This is the fixed foot of a floor-mounted palletizing robot, 200 a year, in a dusty hall; it takes 4 kN m of overturning, 4.9 kN m of twist and 17 kN sideways on a stop pin, 270 mm up. Measured from the floor on the slewing axis, it meets four M20 anchors on a 420 mm square and two 16 mm dowels on a 500 mm circle, and above it a reducer face of Ø260 at 176 mm, with nine M16 threads on a 190 mm circle, a 10 mm locating pin on that circle and a grease port at 112 mm radius. It also holds a cable sleeve with a Ø104 flange in the centre, the Ø36 stop pin at 285 mm radius, 55 mm deep from a height of 180, and a 280 × 116 mm connector plate standing 320 mm behind the axis, centred 74 mm up; two cable bundles lie coiled inside, held by two M6 clips under the roof, and an earth lead ends on an M6 screw behind the plate. An 8 mm gauge pin, put down through the turntable above, finds the waist's zero in a hole at 281 mm radius, 160 mm up. Seen from above and counted anticlockwise from the front, the first M16 thread stands at 0°, the stop pin at 12°, the locating pin at 180°, the gauge hole at 192°, the grease port at 340° and the two 16 mm dowels at 45° and 225°.

A hollow drum with a box and a bracket on it suits a sand casting, and ductile iron takes the stop's blows. The foot stays open: one core forms the room for the coils, and the M16 bolts go in from below.

The drum's wall is 7 mm and its roof 12. Under the reducer the roof thickens to 26, because the overturning moment enters there through nine bolts. A 4 mm recess centres the reducer. The foot is 20 mm thick and 500 mm square, which puts the anchors outside the drum, where a spanner reaches them. With the arm over a corner, one takes about 4 / 0.594 = 6.7 kN from overturning.

The stop's bracket grows out of the drum over its full height and is hollow up to 10 mm below the socket, so only the head round the socket, which is cast solid and then bored, is left for the foundry to feed. A rib inside carries the grease way from the port to a plug on the drum.

The model, in build123d:

```python
"""Base."""

import math
from typing import NamedTuple
from build123d import *

DRILL_POINT, TWIST_DRILL_POINT = 140, 118


def polar(length, angle, start=(0, 0)):
    return (start[0] + length * math.cos(math.radians(angle)), start[1] + length * math.sin(math.radians(angle)))


def ring(circle, count, first=0):
    return [polar(circle / 2, first + 360 * k / count) for k in range(count)]


def corners(length, width):
    return [(u * length / 2, v * width / 2) for u, v in ((1, 1), (-1, 1), (-1, -1), (1, -1))]


def facing(origin, way):
    """A plane whose normal points out of the metal."""
    return Plane(origin=origin, x_dir=(0, 1, 0) if abs(way[0]) == 1 else (1, 0, 0), z_dir=way)


def radial(point, radius, angle, out):
    """A spot on the rim of the drum or of a round boss, facing outward; out is its height."""
    return Plane(origin=(*polar(radius, angle, point), out), x_dir=(0, 0, 1), z_dir=(*polar(1, angle), 0))


class Holes(NamedTuple):
    """A pattern of holes from one face. kind: drilled, tapped or reamed; head: a counterbore (d, depth) or a countersink (d,)."""
    mouth: Plane
    points: list
    d: float
    depth: float
    kind: str = "drilled"
    through: bool = False
    head: tuple = ()
    fine: float = 0
    point: float = DRILL_POINT

    @property
    def pitch(self):
        return self.fine or PITCH[self.d]

    @property
    def drill(self):
        return self.d - self.pitch if self.kind == "tapped" else self.d - (0.2 if self.d < 13 else 0.25) if self.kind == "reamed" else self.d

    @property
    def drill_depth(self):
        return self.depth + (2.5 * self.pitch if self.kind == "tapped" else 1.5 if self.kind == "reamed" and self.point == DRILL_POINT else 0)

    def spots(self, lift=0):
        return [Location(self.mouth) * Pos(u, v, lift) for u, v in self.points]


class Seat(NamedTuple):
    """A stepped bore with a lead-in: steps are (diameter, depth from the mouth)."""
    mouth: Plane
    steps: list
    lead: float = 1


UP = (0, 0, 1)
DOWN = (0, 0, -1)
BEHIND = (-1, 0, 0)
CENTRE = [(0, 0)]
PITCH = {3: 0.5, 4: 0.7, 5: 0.8, 6: 1, 8: 1.25, 10: 1.5, 12: 1.75, 16: 2}
CLEAR = {3: 3.4, 4: 4.5, 5: 5.5, 6: 6.6, 8: 9, 10: 11, 12: 13.5, 16: 17.5, 20: 22}
DRAFT = 1.5
SLOPE = math.tan(math.radians(DRAFT))
BLEND = 6
BREAK = 0.5  # how far the draft sets the drum out at the grease plug's height
DOWEL_D = 10
DOWEL_LENGTH = 20
GAUGE_D, GAUGE_DEPTH, GAUGE_BOSS = 8, 10, 14  # each axis has a pair of holes in which a gauge pin finds its zero
GREASE_WAY = 8
CLIP_BOSS = 11
PLUG_D = 10
PLUG_THREAD = 11


def plugged_way(mouth, length):
    """A thread for a screw plug, and the grease way behind it."""
    return [Holes(mouth, CENTRE, PLUG_D, PLUG_THREAD, "tapped", fine=1, point=TWIST_DRILL_POINT), Holes(mouth, CENTRE, GREASE_WAY, length, point=TWIST_DRILL_POINT)]


def gauge_hole(mouth, through=0):
    return Holes(mouth, CENTRE, GAUGE_D, through or GAUGE_DEPTH, "reamed", bool(through), point=TWIST_DRILL_POINT)


def earth_threads(mouth, points):
    return Holes(mouth, points, 6, 16, "tapped", point=TWIST_DRILL_POINT)


class Reducer(NamedTuple):
    """A two-stage cycloidal unit; heights run from its output face toward the motor."""
    output: float
    body: float
    flange: float
    flange_from: float
    flange_to: float
    length: float
    case_circle: float
    case_screw: float
    case_screws: int
    bolt_circle: float
    bolt: float
    bolts: int
    input: float
    input_end: float
    sun: float
    front: float
    race: float
    disc: float
    cord: float
    groove_at: float


WAIST_REDUCER = Reducer(260, 290, 347, 46, 76, 102, 320, 12, 12, 190, 16, 9, 96, 128, 96, 20, 14, 15, 3, 38)  # RV-200C size
BASE_RADIUS, BASE_TOP, BASE_WALL, BASE_ROOF = 213, 180, 7, 12
FOOT_THICK, ANCHOR_SQUARE, ANCHOR_EAR, ANCHOR_D = 20, 420, 40, 20
FOOT_OUTLINE = [c for k in range(4) for c in ((*polar(ANCHOR_SQUARE / math.sqrt(2), 45 + 90 * k), ANCHOR_EAR), (*polar(528, 90 + 90 * k), -300))]
BASE_BOSS, BASE_BOSS_FROM, PILOT_DEPTH = 110, 150, 4  # the roof thickens toward the reducer, for the overturning moment
WAIST_OUTPUT = BASE_TOP - PILOT_DEPTH
BOX_END, BOX_WIDTH, BOX_TOP, BOX_MIDDLE = -320, 296, 138, 74
PANEL_WINDOW = (250, 90)
PANEL_FACE = facing((BOX_END, 0, BOX_MIDDLE), BEHIND)
PANEL_SCREWS = Holes(PANEL_FACE, corners(264, 100) + [(30, 50), (30, -50)], 5, 14, "tapped", True)
STOP_RADIUS, STOP_ANGLE, STOP_BOSS, STOP_HOLLOW, STOP_HOLLOW_TOP, STOP_WALL = 285, 12, 36, 24, 115, 14
STOP_PIN_D = 36
STOP_SOCKET = 55
STOP_AT = polar(STOP_RADIUS, STOP_ANGLE)
SLEEVE_BORE = 60
SLEEVE_FLANGE = 104
SLEEVE_FLANGE_THICK = 6
SLEEVE_FROM = WAIST_OUTPUT - SLEEVE_FLANGE_THICK - 1
BASE_CLIP_SCREWS = Holes(facing((-150, 0, 132), DOWN), [(0, -2), (0, 68)], 6, 14, "tapped", point=TWIST_DRILL_POINT)  # on posts that hang from the roof
BASE_SEAT = Seat(facing((0, 0, BASE_TOP), UP), [(WAIST_REDUCER.output, PILOT_DEPTH), (SLEEVE_FLANGE, BASE_TOP - SLEEVE_FROM), (SLEEVE_BORE + 2, BASE_TOP - BASE_BOSS_FROM)])
BOLT_FACE, BOLT_FACE_DEPTH = 28, 2  # the waist's carrier is bolted from below, through the open foot
WAIST_BOLTS = Holes(facing((0, 0, BASE_BOSS_FROM), DOWN), ring(WAIST_REDUCER.bolt_circle, WAIST_REDUCER.bolts), CLEAR[WAIST_REDUCER.bolt], WAIST_OUTPUT - BASE_BOSS_FROM, through=True, head=(BOLT_FACE, BOLT_FACE_DEPTH))
WAIST_DOWEL = Holes(facing((0, 0, WAIST_OUTPUT), UP), ring(WAIST_REDUCER.bolt_circle, 1, 180), DOWEL_D, DOWEL_LENGTH / 2, "reamed")
WAIST_PORT_RADIUS, WAIST_PORT_ANGLE, WAIST_PORT_DROP, WAY_RIB = 112, -20, 16, 22  # grease pressed in above the reducer passes its discs and leaves below them
WAIST_PORT = Holes(WAIST_DOWEL.mouth, [polar(WAIST_PORT_RADIUS, WAIST_PORT_ANGLE)], GREASE_WAY, WAIST_PORT_DROP)
WAIST_OUTLET = plugged_way(radial((0, 0), BASE_RADIUS + BREAK, WAIST_PORT_ANGLE, WAIST_OUTPUT - WAIST_PORT_DROP), BASE_RADIUS - WAIST_PORT_RADIUS + 1)
SLEEVE_SCREWS = Holes(facing((0, 0, SLEEVE_FROM), UP), ring(88, 4, 45), 5, SLEEVE_FROM - BASE_BOSS_FROM, "tapped", True)
STOP_SEAT = Seat(facing((*STOP_AT, BASE_TOP), UP), [(STOP_PIN_D, STOP_SOCKET)])
STOP_SCREW = Holes(radial(STOP_AT, STOP_PIN_D / 2 + STOP_WALL, STOP_ANGLE, BASE_TOP - STOP_SOCKET / 2), CENTRE, 8, STOP_WALL + 1, "tapped", True)
EARTH_AT, EARTH_DEPTH, EARTH_LUG = (-58, -34), 55, (24, 44, 25)  # behind the connector plate
EARTH_SCREW = earth_threads(PANEL_FACE.offset(-EARTH_DEPTH), [EARTH_AT])
ANCHOR_HOLES = Holes(facing((0, 0, FOOT_THICK), UP), corners(ANCHOR_SQUARE, ANCHOR_SQUARE), CLEAR[ANCHOR_D], FOOT_THICK, through=True, head=(42, 1.5))
FOOT_DOWELS = Holes(facing((0, 0, 0), DOWN), ring(500, 2, -45), 16, FOOT_THICK, "reamed", True)  # they set the robot on its bed plate
LUG_ANGLE = 180 + STOP_ANGLE
WAIST_GAUGE_AT, BASE_GAUGE_TOP = polar(281, LUG_ANGLE), 160
BASE_GAUGE = gauge_hole(facing((*WAIST_GAUGE_AT, BASE_GAUGE_TOP), UP))  # under the hole in the turntable's lug when the arm looks to the base's front


def belt(circles, inset=0):
    """The outline that runs anticlockwise round the circles (x, y, radius)."""
    wheels = [(Vector(x, y), r - inset) for x, y, r in circles]
    spans = []
    for (a, ra), (b, rb) in zip(wheels, wheels[1:] + wheels[:1]):
        out = (b - a).normalized().rotate(Axis.Z, -math.degrees(math.acos((ra - rb) / (b - a).length)))
        spans.append((a + out * ra, b + out * rb))
    with BuildSketch() as outline:
        with BuildLine():
            for (start, end), (onward, _) in zip(spans, spans[1:] + spans[:1]):
                Line(start, end)
                TangentArc(end, onward, tangent=end - start)
        make_face()
    return outline.sketch


def oblong(length, width, radius):
    with BuildSketch() as outline:
        RectangleRounded(length, width, radius)
    return outline.sketch


def drafted(outline, height, edge=0, plane=Plane.XY):
    """An outline raised from the plane with the pattern's draft, its top edge rounded."""
    with BuildPart() as block:
        extrude(outline, amount=height, dir=UP)
        draft(block.faces().filter_by(lambda face: abs(face.normal_at().Z) < 0.5), Plane.XY, DRAFT)
        if edge:
            fillet(block.faces().sort_by(Axis.Z)[-1].edges(), edge)
    return Location(plane) * block.part


def prism(outline, low, high, edge=0, plane=Plane.XY):
    with BuildPart() as block:
        extrude(Pos(0, 0, low) * outline, amount=high - low, dir=UP)
        if edge:
            fillet(block.edges().filter_by(Plane.XY), edge)
    return Location(plane) * block.part


def broken(profile):
    """A turned section (radius, z); a third number chamfers that corner."""
    points = []
    for before, (r, z, *edge), after in zip(profile[-1:] + profile[:-1], profile, profile[1:] + profile[:1]):
        for other in (before, after) if edge else ():
            run = math.dist((r, z), other[:2])
            points.append((r + (other[0] - r) * edge[0] / run, z + (other[1] - z) * edge[0] / run))
        points += [] if edge else [(r, z)]
    return points


def turned(profile):
    with BuildPart() as part:
        with BuildSketch(Plane.XZ):
            Polygon(*broken(profile), align=None)
        revolve(axis=Axis.Z)
    return part.part


def boss(point, radius, low, high, stock=0, plane=Plane.XY):
    """A round boss across the parting plane, of this radius at its longer end, with machining stock on both faces."""
    root = radius + SLOPE * max(high, -low)
    ends = [(root - SLOPE * abs(z), z) for z in (low - stock * (low < 0), high + stock * (high > 0))]
    return Location(plane) * Pos(*point) * turned([(0, ends[0][1]), ends[0], *([(root, 0)] if low < 0 < high else []), ends[1], (0, ends[1][1])])


def post(plane, radius, low, high):
    return Location(plane) * turned([(0, low), (radius, low), (radius, high), (0, high)])


def drill(*patterns):
    """Cuts patterns of holes into the part that is being built."""
    for holes in patterns:
        r, core = holes.d / 2, holes.drill / 2
        mouth = [(r, 1)]
        if len(holes.head) == 2:
            mouth = [(holes.head[0] / 2, 1), (holes.head[0] / 2, -holes.head[1]), (r, -holes.head[1])]
        elif holes.head:
            mouth = [(holes.head[0] / 2, 1), (holes.head[0] / 2, 0), (r, r - holes.head[0] / 2)]
        point = core / math.tan(math.radians(holes.point / 2))
        if holes.through:
            foot = [(r, -holes.depth - 0.5), (0, -holes.depth - 0.5)]
        else:
            foot = [(r, -holes.depth), *([(core, -holes.depth), (core, -holes.drill_depth)] if holes.drill_depth > holes.depth else []), (0, -holes.drill_depth - point)]
        tool = turned([(0, 1), *mouth, *foot])
        add([spot * tool for spot in holes.spots()], mode=Mode.SUBTRACT)


def bore(*seats):
    """Cuts stepped bores into the part that is being built."""
    for seat in seats:
        r = seat.steps[0][0] / 2
        profile, top = [(0, 0), (r + seat.lead, 0)][:2 if seat.lead else 1], -seat.lead
        for d, depth in seat.steps:
            profile += [(d / 2, top), (d / 2, -depth)]
            top = -depth
        add(Location(seat.mouth) * turned(profile + [(0, top)]), mode=Mode.SUBTRACT)


def blend(part, radius=BLEND):
    """Rounds the inside corners where the last feature met the casting."""
    fillet(part.edges(Select.NEW), radius)


def stop_outline(radius):
    """The bracket for the waist's stop, from the drum outward."""
    return belt([(*STOP_AT, radius), (*polar(BASE_RADIUS - 40, STOP_ANGLE), radius)])


def base_body(stock=0):
    with BuildPart() as base:
        add(drafted(belt(FOOT_OUTLINE), FOOT_THICK, 4))
        with BuildSketch(mode=Mode.PRIVATE) as drum:
            Circle(BASE_RADIUS + SLOPE * BASE_TOP)
        add(drafted(drum.sketch, BASE_TOP + stock))
        blend(base)
        add(drafted(Pos((BOX_END - 100) / 2 - 3, 0) * oblong(-BOX_END - 100 + 6, BOX_WIDTH + 8, 10), BOX_TOP, 6))
        blend(base)
        add([drafted(stop_outline(STOP_BOSS), BASE_TOP + stock), boss(WAIST_GAUGE_AT, GAUGE_BOSS, 0, BASE_GAUGE_TOP)])
        blend(base)
        if stock:
            extrude(base.faces().sort_by(Axis.Z)[0], amount=stock)
    return base.part


def base_room():
    roof, inner = BASE_TOP - BASE_ROOF, BASE_RADIUS - BASE_WALL
    with BuildPart() as room:
        with BuildSketch(Plane.XZ) as section:
            Polygon((0, -10), (inner + SLOPE * (BASE_TOP + 10), -10), (inner, roof), (BASE_BOSS, BASE_BOSS_FROM), (0, BASE_BOSS_FROM), align=None)
            fillet(section.vertices().group_by(Axis.Y)[-1], 8)
        revolve(axis=Axis.Z)
        add(prism(Pos((BOX_END + PANEL_SCREWS.depth - 130) / 2, 0) * oblong(-BOX_END - PANEL_SCREWS.depth - 130, BOX_WIDTH - 2 * BASE_WALL, 6), -10, BOX_TOP - BASE_WALL, 4))
        add(prism(oblong(*PANEL_WINDOW, 5), -20, 20, plane=PANEL_FACE))
        add(prism(stop_outline(STOP_HOLLOW), -10, STOP_HOLLOW_TOP, 4))
        width, height, length = EARTH_LUG
        add(prism(Pos(EARTH_AT[0], EARTH_AT[1] + (width - height) / 2) * oblong(width, height, 8), -length, 0, plane=EARTH_SCREW.mouth), mode=Mode.SUBTRACT)
        add([post(Plane(each), CLIP_BOSS, -40, 0) for each in BASE_CLIP_SCREWS.spots()], mode=Mode.SUBTRACT)
        add(prism(Pos(2, 0) * oblong(WAY_RIB, WAY_RIB, 4), WAIST_PORT_RADIUS - BASE_RADIUS - 8, 0, plane=WAIST_OUTLET[0].mouth), mode=Mode.SUBTRACT)
    return room.part


with BuildPart() as base:
    add(base_body())
    add(base_room(), mode=Mode.SUBTRACT)
    split(bisect_by=PANEL_FACE, keep=Keep.BOTTOM)
    bore(BASE_SEAT, STOP_SEAT)
    drill(WAIST_BOLTS, WAIST_DOWEL, WAIST_PORT, *WAIST_OUTLET, SLEEVE_SCREWS, STOP_SCREW, EARTH_SCREW, BASE_CLIP_SCREWS, BASE_GAUGE, ANCHOR_HOLES, FOOT_DOWELS, PANEL_SCREWS)

result = base.part
```
